The rear cover of a robot joint protects the driver board and cools its transistors; 1,500 a year. Depths are from the front face of the joint's housing, angles and X from the leads' way, anticlockwise as seen from behind; stay ahead of 43.

- Seat: recess of Ø85 in the rear plate, 30.5–31. Four M2 threads at 39 mm radius, at 52.5°, 112.5°, 202.5° and 292.5°.
- Board: Ø81, 1 thick, rear face at 32, parts up to 37.2. It has a notch 7 mm wide round each of the four threads, and at 90° a tongue 18 mm wide that reaches out to 41.6 mm from the axis.
- Five leads come up at 0°, out to 46.5 mm radius, in a way 21 mm wide.
- Six transistors, tops at 33, lie under a soft pad of 33 × 14 × 2 centred at X −4, Y −14.75. Squeeze it by about 0.45. They give some 4 W at peak, besides switching losses.
- Supply socket at 180°: 10.2 wide, 5.2 high.
- Two bus sockets at 90°, 4.3 mm either side of centre, each 7 wide. Fingers must reach their plugs' latches.

The cover is also the heat sink, so it is 6061-T6, milled from solid: walls of 1.2 mm, a roof of 1 mm, and a boss over the transistors in the same piece. The boss ends at depth 34.55, which squeezes the pad from 2 to 1.55 mm. A rim 0.6 mm high round it keeps the pad in place.

The roof's inside is at 37.5, 0.3 mm above the tallest part, and the outside at 38.5. A round spigot of Ø84.92 centres the cover in the plate. At 0° a hump 23.4 mm wide reaches out to 47.7 mm radius over the leads.

The supply socket gets a 12.5 mm window. The bus sockets share one of 23 mm, and the roof is notched above it so that a finger can press the latches. That leaves the board open to dust there. Four bosses take sunk M2 screws; their uneven angles let the cover go on one way only. Inner corners have radii that an end mill can leave.

CAD program (build123d, mm):

```python
"""Cover."""

import functools
from build123d import *

BODY_D = 96
LENGTH = 40
BODY_Z = 31
FLANGE_Z = -1.5
END_Z = FLANGE_Z + LENGTH
EDGE = 0.3  # broken edges and lead-ins
SLIP = 0.08  # a pilot is this much under its bore
CLEAR = {2: 2.4, 2.5: 2.9, 3: 3.4}
PLATE_FLOOR_Z = 30.5
BOARD_T = 1
BOARD_SCREW_R = 34
BOARD_TOP_Z = BODY_Z + BOARD_T
COVER_D, COVER_WALL, COVER_ROOF, COVER_CORNER, COVER_BOSS_D, COVER_CHAMFER = 85, 1.2, 1, 2.2, 5, 0.4
COVER_SCREW_R, COUNTERSINK_D = 39, 4.6
COVER_SCREW_ANGLES = (52.5, 112.5, 202.5, 292.5)  # the first is out of step, so that the cover goes on one way only
LEAD_WAY_W = 21
FET, BRIDGE_X, BRIDGE_Y = (5.15, 6, 1), (-17.5, -4, 9.5), (-11, -18.5)
POWER_WINDOW_W, BUS_WINDOW_W = 12.5, 23
LATCH_NOTCH_Y = 36.5  # the roof is open from here outward, so that a finger reaches the bus plugs' latches
PAD, PAD_SQUEEZE, PAD_CORNER = (33, 14, 2), 0.45, 2.5
PAD_PLAY, PAD_RIM_W, PAD_RIM_H = 0.2, 1, 0.6
PAD_AT, PAD_Z = (BRIDGE_X[1], sum(BRIDGE_Y) / 2), BOARD_TOP_Z + FET[2]
UP = (Align.CENTER, Align.CENTER, Align.MIN)
AHEAD = (Align.MIN, Align.CENTER)


def spokes(r, angles):
    """Places at radius r, each with its X pointing outward."""
    return [Rot(0, 0, angle) * Pos(r, 0) for angle in angles]


def rounded(pocket, r):
    """A pocket with the corners that a cutter of radius r leaves."""
    with BuildSketch() as reached:
        for face in pocket.faces():
            add(offset(offset(face, -r, mode=Mode.PRIVATE), r, mode=Mode.PRIVATE))
    return reached.sketch


def pad_outline(more=0.0, at=(0, 0)):
    with BuildSketch() as outline:
        with Locations(at):
            RectangleRounded(PAD[0] + 2 * more, PAD[1] + 2 * more, PAD_CORNER + more)
    return outline.sketch


ROOF_Z = END_Z - COVER_ROOF
HEAT_BOSS_Z = PAD_Z + PAD[2] - PAD_SQUEEZE
PAD_RIM_Z = HEAT_BOSS_Z - PAD_RIM_H


def cover_outline(inset=0.0):
    """The round cover with its hump over the leads."""
    with BuildSketch() as outline:
        Circle((BODY_D - 2 * EDGE) / 2 - inset)
        Rectangle(BODY_D, LEAD_WAY_W + 2 * (COVER_WALL - inset), align=AHEAD, mode=Mode.INTERSECT)
        Circle((COVER_D - SLIP) / 2 - inset)
        roots, tips = outline.vertices().group_by(Axis.X)[-2:]
        fillet(tips, COVER_CORNER + COVER_WALL - inset)
        fillet([v for v in outline.vertices() if abs(v.X - roots[0].X) < 1e-6], COVER_CORNER + inset)
    return outline.sketch


@functools.cache
def cover_room():
    with BuildSketch() as room:
        add(cover_outline(COVER_WALL))
        with Locations(spokes(COVER_SCREW_R + COVER_BOSS_D, COVER_SCREW_ANGLES)):
            SlotCenterToCenter(2 * COVER_BOSS_D, COVER_BOSS_D, mode=Mode.SUBTRACT)
    return rounded(room.sketch, COVER_CORNER - 0.1)


def latch_notch():
    with BuildSketch() as notch:
        with Locations((0, LATCH_NOTCH_Y)):
            RectangleRounded(BUS_WINDOW_W, BUS_WINDOW_W, COVER_CORNER, align=(Align.CENTER, Align.MIN))
    return notch.sketch


with BuildPart() as cover:
    extrude(Plane.XY.offset(BODY_Z) * cover_outline(), END_Z - BODY_Z, dir=(0, 0, 1))
    chamfer(cover.edges().group_by(Axis.Z)[-1], COVER_CHAMFER)
    with Locations((0, 0, PLATE_FLOOR_Z)):
        Cylinder((COVER_D - SLIP) / 2, BODY_Z - PLATE_FLOOR_Z, align=UP)
    extrude(cover_room(), ROOF_Z, dir=(0, 0, 1), mode=Mode.SUBTRACT)
    # a boss takes the transistors' heat; its rim keeps the pad in place
    extrude(Plane.XY.offset(PAD_RIM_Z) * pad_outline(PAD_PLAY + PAD_RIM_W, PAD_AT), ROOF_Z - PAD_RIM_Z)
    extrude(pad_outline(PAD_PLAY, PAD_AT), HEAT_BOSS_Z, mode=Mode.SUBTRACT)
    with BuildSketch():
        for angle, width in ((180, POWER_WINDOW_W), (90, BUS_WINDOW_W)):
            with PolarLocations(BOARD_SCREW_R, 1, angle):
                Rectangle(BODY_D, width, align=AHEAD)
    extrude(amount=ROOF_Z, mode=Mode.SUBTRACT)
    extrude(latch_notch(), END_Z, mode=Mode.SUBTRACT)
    with Locations((0, 0, END_Z)), Locations(spokes(COVER_SCREW_R, COVER_SCREW_ANGLES)):
        CounterSinkHole(CLEAR[2] / 2, COUNTERSINK_D / 2, counter_sink_angle=90)

result = cover.part
```
